- One sheet of the iron stack in a drone motor whose rotor turns outside it. The stack is 20 mm high.
- Datum: the motor's axis.
- Inside: an aluminium seat, 82.0 mm across, with a half-round keyway of 2 mm radius centred 42 mm from the axis. The sheets are glued to it.
- Outside: 42 magnets with their faces at 55.5 mm radius. The running gap is 0.5 mm.
- Windings: 36 coils of 0.8 mm wire, one to a tooth. A coil's side is 1.45 mm thick at the slot's bottom, near 45 mm radius. Epoxy and clearance add 0.23 mm a side.
- The magnets send about 0.113 mWb through each tooth, at up to 1,190 Hz. Peak torque is 19 N m.
- 1,000 stacks a year.

At 1,190 Hz eddy currents matter, and they grow with the square of the thickness. I use M270-35A silicon steel, 0.35 mm thick: 57 sheets make 19.95 mm. 57,000 identical flat parts a year suit a progressive die.

The outside is 110 mm across, which leaves the 0.5 mm gap. Teeth 4.2 mm wide carry 0.113 mWb / (4.2 × 19.95 mm²) = 1.35 T. Near 45 mm radius that leaves 3.6 mm between teeth, and two coil sides with their insulation need 3.4 mm. A tooth half a millimetre wider would not leave room for the wire.

The yoke is 2.8 mm deep and carries half a tooth's flux, about 1 T. Slot mouths of 2.2 mm let the 0.8 mm wire in after coating. A round key in the bore, with 0.1 mm of clearance in its keyway, lines up the teeth and takes torque along with the glue.

CAD program (build123d, mm):

```python
"""Stator lamination."""

from build123d import *

slots, stator_d, stator_bore = 36, 110, 82
sheet_t = 0.35
yoke_r, tooth_w, shoe_r, slot_mouth = 43.8, 4.2, 53.8, 2.2  # 1.35 T in the teeth without current
key_r, key_high = 2, 1
bond = 0.03  # glue line


def lamination_outline():
    with BuildSketch() as sheet:
        Circle(stator_d / 2)
        Circle(shoe_r, mode=Mode.SUBTRACT)
        with PolarLocations(stator_d / 2, slots, start_angle=180 / slots):
            Rectangle(6, slot_mouth, mode=Mode.SUBTRACT)
        Circle(yoke_r)
        with PolarLocations(yoke_r - 1, slots):
            Rectangle(shoe_r - yoke_r + 1.2, tooth_w, align=(Align.MIN, Align.CENTER))
        Circle(stator_bore / 2 + bond, mode=Mode.SUBTRACT)
        with Locations((stator_bore / 2 - key_high + key_r, 0)):
            Circle(key_r - 0.1)
    return sheet.sketch


with BuildPart() as lamination:
    extrude(lamination_outline(), sheet_t)

result = lamination.part
```
